- Clamps a nylon propeller on a rotor that turns clockwise.
- Datum: the top face of the propeller's hub, which is 13 mm across with a 5.1 mm bore.
- Stud: M5 x 0.8, left-hand, standing 5 mm above that face.
- Volunteers change propellers at the track with the spanner for an ordinary M5 nut, 8 mm.
- The clamp must carry up to 0.14 N m from the motor by friction alone.
- It turns at up to about 30,000 rpm, in the open, so it should be light and true, with nothing to snag.
- 2,000 a year.

Friction sets the tightening. At 0.3 N m the nut pulls about 0.3 / (0.2 x 0.005) = 300 N. With friction of 0.2 at 4 mm radius, the seat under the propeller alone then holds 0.24 N m against the 0.14 N m peak. Spread over the nut's hexagonal foot, 300 N presses the nylon with about 9 MPa.

The nut is 6061-T6 for low mass. Its 8 mm flats are milled on the bar, and it is then turned and tapped left-handed. The hexagon is only about 2 mm high; above it the nut runs into a smooth, closed bullet nose, 10.2 mm high in all, with nothing to catch. Turning keeps the nose true to the thread.

The thread is 5.8 mm deep, so the 5 mm of stud never bottoms. A 4.2 mm hole beyond it, to 7.1 mm, gives the tap room to run out.

CAD program (CadQuery, mm):

```python
"""Propeller nut CW."""

import cadquery as cq

STUD_D = 5
NUT_PROFILE = [(4.5, 0), (4.5, 1.7), (3.6, 2.2), (2.2, 8.7), (0, 10.2)]  # foot and top of the hexagon's corners, start of the ogive, start of the tip, tip
NUT_OGIVE, NUT_FLATS = 17.6, 8  # takes the standard spanner of an ISO 4032 M5 nut
NUT_THREAD, NUT_DRILL = 5.8, 7.1

base, corner, shoulder, nose, tip = NUT_PROFILE
tip_h = tip[1] - nose[1]
tip_r = (nose[0] ** 2 + tip_h ** 2) / (2 * tip_h)  # round tip, centred on the axis

nut = (
    cq.Workplane("XZ")
    .moveTo(*tip)
    .lineTo(0, NUT_DRILL + 1.25)
    .lineTo(2.1, NUT_DRILL)
    .lineTo(2.1, NUT_THREAD)
    .lineTo(STUD_D / 2, NUT_THREAD)
    .lineTo(STUD_D / 2, 0)
    .lineTo(*base)
    .lineTo(*corner)
    .lineTo(*shoulder)
    .radiusArc(nose, -NUT_OGIVE)
    .radiusArc(tip, -tip_r)
    .close()
    .revolve(360, (0, 0, 0), (0, 1, 0))
)
hexagon = (
    cq.Workplane("XY")
    .polygon(6, NUT_FLATS, circumscribed=True)
    .extrude(tip[1])
    .rotate((0, 0, 0), (0, 0, 1), 30)
)

result = nut.intersect(hexagon)
```
